Close the rear of a tilting camera pod on a toy quadcopter, and give the tilt its end stops. The origin lies on the tilt axis, x runs along it, and the camera looks along +z.

- Front half: a sphere of 9 mm radius, cut flat at x = ±6.8, open toward you at z = 0. Two screws, 1.4 x 4 mm with 2.7 mm heads, enter its bosses at (0, ±6.2); it has 3.6 mm of pilot depth.
- Camera module: 8 x 8 mm, rear face at z = 1. Keep it from moving back. Its flat flex leaves straight to the rear.
- Stops in the body, both between x = 4 and 5.2: with the camera level, a flat face 1.02 mm below the axis, 8.7 to 14 mm behind it; with the camera 60° down, an edge 4.1 mm behind and 9.2 mm above the axis.

The user tilts it with about 2 N at the front. Yearly need: 200,000.

This half continues the sphere and its flat sides, so the pod turns without a step. It is an ABS moulding with 1 mm walls, drawn along z.

One fin does both stops. It is 1 mm thick along x, from 4.1 to 5.1, and stands out to 11 mm from the axis, 2 mm more than the sphere's radius. Its faces lie 1 mm either side of centre. With the camera level the lower face rests on the body's flat; after 60 degrees the other face meets the edge about 10 mm out.

Two ribs reach forward to z = 1 and hold the module from behind, near its edges, leaving the middle free for the flex. That leaves through a slot of 6 x 1.2 mm. The screws sit in deep wells with 1 mm of plastic under their heads, so 3 mm of thread enters the front half and the heads stay inside the sphere.

The model, in build123d:

```python
"""Camera back."""

import math
from build123d import *

ON = "on a curve"
SIDES = (1, -1)
WALL = 1.0
RIB_DRAFT = 0.6
CLEAR_R = 0.8
HEAD_R = 1.55
CAMERA_R = 9
CAMERA_HALF = 6.8
FIN_X = (4.1, 5.1)
FIN_R = 11
FIN_HALF = 1
SENSOR_W, SENSOR_Z, CAMERA_SCREW_Y = 8, (1, 4.5), 6.2
LOW = (Align.CENTER, Align.CENTER, Align.MIN)


def tan(degrees):
    return math.tan(math.radians(degrees))


def inset(points, by):
    """An anticlockwise outline with each side moved inward."""
    moved = []
    for before, p, after in zip(points[-1:] + points, points, points[1:] + points[:1]):
        a, b = (Vector(u[1] - v[1], v[0] - u[0]).normalized() for u, v in ((before, p), (p, after)))
        step = (a + b) * (by / (1 + a.dot(b)))
        moved.append((p[0] + step.X, p[1] + step.Y, *p[2:]))
    return moved


def outline(points, plane=Plane.XY):
    """A sketch through corners and curve points."""
    start = next(k for k, p in enumerate(points) if ON not in p)
    points = points[start:] + points[:start + 1]
    with BuildSketch(plane) as sketch:
        with BuildLine():
            run = [points[0]]
            for p in points[1:]:
                run.append(p[:2])
                if ON not in p:
                    {2: Line, 3: ThreePointArc}.get(len(run), Spline)(*run)
                    run = [p]
        make_face()
    return sketch.sketch


def level(z):
    return Plane.XY.offset(z)


def block(points, z0, z1, draft=0.0, mode=Mode.ADD):
    """An outline drawn at z0 and extruded to z1, narrowing by the draft."""
    return loft([outline(points, level(z0)), outline(inset(points, abs(z1 - z0) * tan(draft)), level(z1))], ruled=True, mode=mode)


def rib(x0, x1, y0, y1, z0, z1, draft=RIB_DRAFT, mode=Mode.ADD):
    (x0, x1), (y0, y1) = sorted((x0, x1)), sorted((y0, y1))
    return block([(x0, y0), (x1, y0), (x1, y1), (x0, y1)], z0, z1, draft, mode)


def posts(places, r, z0, z1, draft=RIB_DRAFT, mode=Mode.ADD):
    """Round posts or holes of radius r at z0, narrowing toward z1."""
    ends = (r, r - abs(z1 - z0) * tan(draft))[::1 if z1 > z0 else -1]
    with Locations(*[(x, y, min(z0, z1)) for x, y in places]):
        return Cone(*ends, abs(z1 - z0), align=LOW, mode=mode) if draft else Cylinder(r, abs(z1 - z0), align=LOW, mode=mode)


def holes(places, r, z0, z1, draft=0.0):
    return posts(places, r, z0, z1, draft, Mode.SUBTRACT)


def camera_half(way, by=0.0):
    with BuildPart() as half:
        Sphere(CAMERA_R - by)
        rib(by - CAMERA_HALF, CAMERA_HALF - by, -12, 12, 0, way * 12, 2, Mode.INTERSECT)
    return half.part


def camera_screws():
    return [(0, s * CAMERA_SCREW_Y) for s in SIDES]


with BuildPart() as room:
    add(camera_half(-1, WALL))
    for s in SIDES:
        rib(-HEAD_R - WALL, HEAD_R + WALL, s * (CAMERA_SCREW_Y - HEAD_R - WALL), s * 12, -CAMERA_R, 0, RIB_DRAFT, Mode.SUBTRACT)
with BuildPart() as back:
    add(camera_half(-1))
    add(room.part, mode=Mode.SUBTRACT)
    for s in SIDES:
        rib(-1, 1, s * 2.8, s * SENSOR_W / 2, 1.3 - CAMERA_R, SENSOR_Z[0])
    holes(camera_screws(), HEAD_R + 0.05, -CAMERA_R, -WALL, RIB_DRAFT)
    holes(camera_screws(), CLEAR_R, -WALL, 0)
    rib(*FIN_X, -FIN_HALF, FIN_HALF, 2 - CAMERA_R, -FIN_R)
    rib(-3, 3, -0.6, 0.6, -CAMERA_R - 1, -CAMERA_R + 3, 0, Mode.SUBTRACT)

result = back.part
```
